- Grips the inner end of a drone's arm tube between two body plates.
- Datum: the tube's axis, midway between plates whose inner faces are 49 mm apart.
- Tube: carbon fibre, 30 mm across flats, a square with corners cut 6 mm at 45° and rounded to 5.5 mm. These are the socket's sizes: the tube is ground 0.05 mm smaller across flats, so that it slides.
- Plates: 1.5 mm thick, with M3 clearance holes 21 mm either side of the axis, top and bottom.
- The tube slides in after the clamp is fixed to the floor. The grip must then be tightened from above, through the roof.
- Peak rotor thrust presses the tube down on the clamp with about 1.7 kN.
- Up to 12 mm is free along the tube.
- 3,200 a year.

A tube that slides in late needs a clamp that stays open until the roof is on. I mill a 50 x 49 x 6 mm block from 6061-T6, with the tube's shape through it and a 1.5 mm slit on one side.

Three of the four plate positions have 7.5 mm deep M3 threads for short screws. The fourth, above the slit, is a clear hole through the upper jaw to a thread below. One long screw through the roof therefore fixes the clamp and draws it shut.

Notches 5 mm deep at top and bottom leave 4.5 mm of metal under the tube. Taken as a strip 21 mm long, built in at both ends, it sees 1,700 x 21 / 12 over 20 mm³, about 150 MPa. That is acceptable in this alloy.

The part in build123d (millimetres):

```python
"""Tube clamp."""

from math import sqrt
from build123d import *

PITCH = {3: 0.5, 4: 0.7, 5: 0.8, 6: 1}
CLEAR = {3: 3.4, 4: 4.5, 5: 5.5}
LEAD_IN = 0.5
SLIT = 1.5
RUN_OUT = 1.5  # a blind hole is drilled this much deeper than its thread
BODY_GAP = 49
TUBE = 30
TUBE_CUT = 6
TUBE_EDGE = 5.5
ROOT_W = 50
ROW_HALF = 21
CLAMP_T, CLAMP_SLIT_Z, CLAMP_NOTCH, CLAMP_THREAD = 6, 8, 5, 7.5
UP, DOWN = (0, 0, 1), (0, 0, -1)
ON_FACE = (Align.CENTER, Align.CENTER, Align.MIN)


def four(x, y):
    return [(x, y), (-x, y), (-x, -y), (x, -y)]


def octagon(width, cut, edge=0, height=None):
    with BuildSketch() as s:
        Rectangle(width, height or width)
        chamfer(s.vertices(), cut)
        if edge:
            fillet(s.vertices(), edge)
    return s.sketch


def block(x, y, z, mode=Mode.ADD):
    """A box between two values on each axis."""
    with Locations((sum(x) / 2, sum(y) / 2, sum(z) / 2)):
        Box(abs(x[1] - x[0]), abs(y[1] - y[0]), abs(z[1] - z[0]), mode=mode)


def rod(at, way, d, length, mode=Mode.ADD):
    with Locations(Plane(origin=at, z_dir=way)):
        Cylinder(d / 2, length, align=ON_FACE, mode=mode)


def hole(at, way, d, depth):
    rod(at, way, d, depth, Mode.SUBTRACT)


def tapped(at, way, d, depth):
    hole(at, way, d - PITCH[d], depth + RUN_OUT)
    hole(at, way, d, depth)


def octagon_socket(x, way, depth):
    """The seat of the octagonal tube, with its lead-in."""
    mouth = Plane(origin=(x, 0, 0), x_dir=(0, 1, 0), z_dir=(way, 0, 0))
    extrude(mouth * octagon(TUBE, TUBE_CUT, TUBE_EDGE), amount=depth, mode=Mode.SUBTRACT)
    wide = octagon(TUBE + 2 * LEAD_IN, TUBE_CUT + LEAD_IN * (2 - sqrt(2)), TUBE_EDGE + LEAD_IN)
    extrude(mouth * wide, amount=LEAD_IN, taper=45, mode=Mode.SUBTRACT)


CLAMP_FEET = [(y, z) for y, z in four(ROW_HALF, BODY_GAP / 2) if y < 0 or z < 0]
CLAMP_JAW = BODY_GAP / 2 - CLAMP_SLIT_Z + SLIT / 2  # from the top to the thread under the slit

with BuildPart() as p:
    with BuildSketch(Plane.YZ):
        Rectangle(ROOT_W, BODY_GAP)
        with GridLocations(1, BODY_GAP + 2, 1, 2):
            RectangleRounded(TUBE, 2 * (CLAMP_NOTCH + 1), 4.5, mode=Mode.SUBTRACT)
    extrude(amount=CLAMP_T / 2, both=True)
    octagon_socket(CLAMP_T / 2, -1, CLAMP_T)
    block((-CLAMP_T, CLAMP_T), (0, ROOT_W), (CLAMP_SLIT_Z - SLIT / 2, CLAMP_SLIT_Z + SLIT / 2), Mode.SUBTRACT)
    for y, z in CLAMP_FEET:
        tapped((0, y, z), (0, 0, -z), 3, CLAMP_THREAD)
    hole((0, ROW_HALF, CLAMP_SLIT_Z), UP, CLEAR[3], BODY_GAP)
    tapped((0, ROW_HALF, BODY_GAP / 2 - CLAMP_JAW), DOWN, 3, CLAMP_THREAD)

result = p.part
```
